Front half of the waisted neck cover on a guide robot, carrying the staff's controls. Datum: neck axis, floor at z = 0, y forward. 40 a year; people touch it daily.

- It spans z 866 to 1217 and meets the rear half at a 10 mm rubber strip centred on y = 0.
- Lower edge: a flat rubber ring, 92 to 109 mm in radius. Upper edge: a ring of 105 mm radius.
- M5 threads behind it: radius 81, z 918, 45 degrees to either side of straight ahead; radius 90, z 1193, 25 degrees to either side.
- Inside: a mast face at y = 30, and plates of radius 63 at z 1085 and radius 84 at z 1180. The controls' socket, 36 mm wide, stands 12 mm out from the middle of the mast face, from z 957 to 987.
- 22 mm stop button: 45 degrees to the right, radius 82, z 1157, facing 19 degrees downward.
- Four 12 mm controls, 24 mm deep, with their leads leaving from the side: straight ahead at z 972 and 1055, and 16 degrees to either side at z 1012.
- A status display, 36 x 22 mm, straight ahead at z 922, facing 19 degrees upward.

At 40 a year I vacuum-form it from ABS sheet, coloured through, with a wall of 3 mm. A half shell leaves its tool straight forward.

The waist narrows to a radius of 69 mm. The deepest control seat is at 66 mm, and three of the four controls still have 10 mm between their backs and the mast. The menu knob, at z 972, has the socket behind it: its back is at y = 48 and the socket's face at y = 42, which leaves 6 mm. That is enough, because the leads leave from the side.

Screws and nuts need flat ground on a curved wall, so each has a sunk seat. The stop button's seat is turned furthest from the draw, about 48 degrees. The seats' sides open at 52 degrees to their own axis, so all of them release. Their rims are rounded to 6 mm, which helps the sheet to follow and is easy to wipe.

The screw holes are 7 mm for M5, because formed walls vary and the shell must shift 1 mm to meet its neighbours. Holes and display window are cut after forming.

The model, in build123d:

```python
"""Front neck."""

import math
from functools import cache
from build123d import *

MIN = (Align.CENTER, Align.CENTER, Align.MIN)


def quartered(turn):
    return turn, -turn, 180 - turn, turn - 180


def radial(turn, radius, z):
    """A place on an upright wall, with its z pointing outward and its y upward."""
    return Rot(0, 0, turn) * Pos(0, -radius, z) * Rot(90, 0, 0)


WALL = 3
SEAM = 10
SHOULDER = 7
NECK = [(107, 870), (80, 950), (69, 1040), (76, 1125), (108, 1213)]
NECK_Z0, NECK_Z1 = 866, 1217
DIMPLE_D, DIMPLE_RIM, DIMPLE_SIDE = 15, 6, 52
COVER_HOLE = 7  # under a flanged M5 head, it leaves a shell 1 of play each way
NECK_SCREWS = [(45, 84, 918), (25, 93, 1193)]  # turn, radius of the dimple's floor, height
ARM_Z = 863
COLLAR_D = 92
STOP = radial(135, 82, 1157) * Rot(19, 0, 0)
STATUS, STATUS_WINDOW = radial(180, 81, 922) * Rot(-19, 0, 0), (36, 22)
STAFF_D, KEY_SEAT, KEY_TURN = 12, (67, 1012), 16
STAFF = {"Menu knob": radial(180, 72, 972), "Key switch": radial(180 - KEY_TURN, *KEY_SEAT), "Reset button": radial(180 + KEY_TURN, *KEY_SEAT), "Camera": radial(180, 66, 1055)}


def shrunk(outline, inset):
    """An outline less an even inset; its free curves stay splines."""
    edges = offset(outline, -inset, kind=Kind.INTERSECTION if inset > 0 else Kind.ARC, mode=Mode.PRIVATE).edges() if inset else outline.edges()
    return Face(Wire([Edge.make_spline(e.positions([k / 12 for k in range(13)])) if e.geom_type == GeomType.OFFSET else e for e in edges]))


def turned_body(outline, inset):
    """A solid of revolution from its whole upright section, less an even inset."""
    with BuildPart() as body:
        with BuildSketch(Plane.YZ):
            add(shrunk(outline, inset))
            split(bisect_by=Plane.YZ)
        revolve(axis=Axis.Z)
    return Rot(0, 0, 90) * body.part


def neck_outline():
    (r0, z0), (r1, z1) = NECK[0], NECK[-1]
    with BuildSketch() as outline:
        with BuildLine():
            ThreePointArc(*NECK[:3])
            TangentArc(NECK[2], NECK[-1], tangent=ThreePointArc(*NECK[:3], mode=Mode.PRIVATE) % 1)
            Polyline((r1, z1), (r1 - 30, z1 + 20), (0, z1 + 20))
            Polyline((r0, z0), (r0 - 30, z0 - 20), (0, z0 - 20))
            mirror(about=Plane.YZ)
        make_face()
        fillet([v for v in outline.vertices() if min(abs(v.Y - z0), abs(v.Y - z1)) < 0.01], SHOULDER)
    return outline.sketch


def dimple(floor_d, inset):
    """The hollow of a sunk seat, with its floor on z = 0; with an inset, its back."""
    slope = math.radians(DIMPLE_SIDE)
    floor, deep = floor_d / 2 + inset * math.tan(math.pi / 4 - slope / 2), 22
    return Pos(0, 0, -inset) * Solid.make_cone(floor, floor + deep * math.tan(slope), deep)


def neck_seats(side):
    seats = [(radial(t, r, z), DIMPLE_D, COVER_HOLE) for turn, r, z in NECK_SCREWS for t in (quartered(turn)[:2] if side < 0 else quartered(turn)[2:])]
    if side > 0:
        seats.append((STOP, 33, 22.5))  # IEC 60947-5-1, 22 mm
        seats += [(seat, STAFF_D + 6, STAFF_D + 0.2) for seat in STAFF.values()]
    return seats


@cache
def neck_body(side, inset=0):
    with BuildPart() as body:
        add(turned_body(neck_outline(), inset))
        for place, floor, _ in neck_seats(side):
            add(place * dimple(floor, inset), mode=Mode.SUBTRACT)
            fillet(body.edges(Select.NEW), DIMPLE_RIM - inset)
        if side > 0:
            with BuildSketch(Plane(STATUS).offset(-inset)):
                RectangleRounded(STATUS_WINDOW[0] + 11 + inset, STATUS_WINDOW[1] + 11 + inset, 6 + inset / 2)
            extrude(amount=16, taper=-37, mode=Mode.SUBTRACT)
            fillet(body.edges(Select.NEW), DIMPLE_RIM - inset)
    return body.part


def half_shell(outer, inner, side, z0, z1, seats):
    """One half of a turned cover, trimmed at the seam and at both ends, with the holes in its seats."""
    with BuildPart() as shell:
        add(outer)
        add(inner, mode=Mode.SUBTRACT)
        with Locations((0, side * (SEAM / 2 + 150), z0)):
            Box(600, 300, z1 - z0, align=MIN, mode=Mode.INTERSECT)
        for place, _, hole in seats:
            with Locations(place):
                Cylinder(hole / 2, 2 * WALL + 2, mode=Mode.SUBTRACT)
        if side < 0:
            with Locations(radial(0, 0, ARM_Z)):
                Cylinder(COLLAR_D / 2 + 0.5, 200, align=MIN, mode=Mode.SUBTRACT)
    return shell.part


with BuildPart() as shell:
    add(half_shell(neck_body(1), neck_body(1, WALL), 1, NECK_Z0, NECK_Z1, neck_seats(1)))
    with BuildSketch(Plane(STATUS).offset(1)):
        RectangleRounded(*STATUS_WINDOW, 3.5)
    extrude(amount=-WALL - 2, mode=Mode.SUBTRACT)

result = shell.part
```
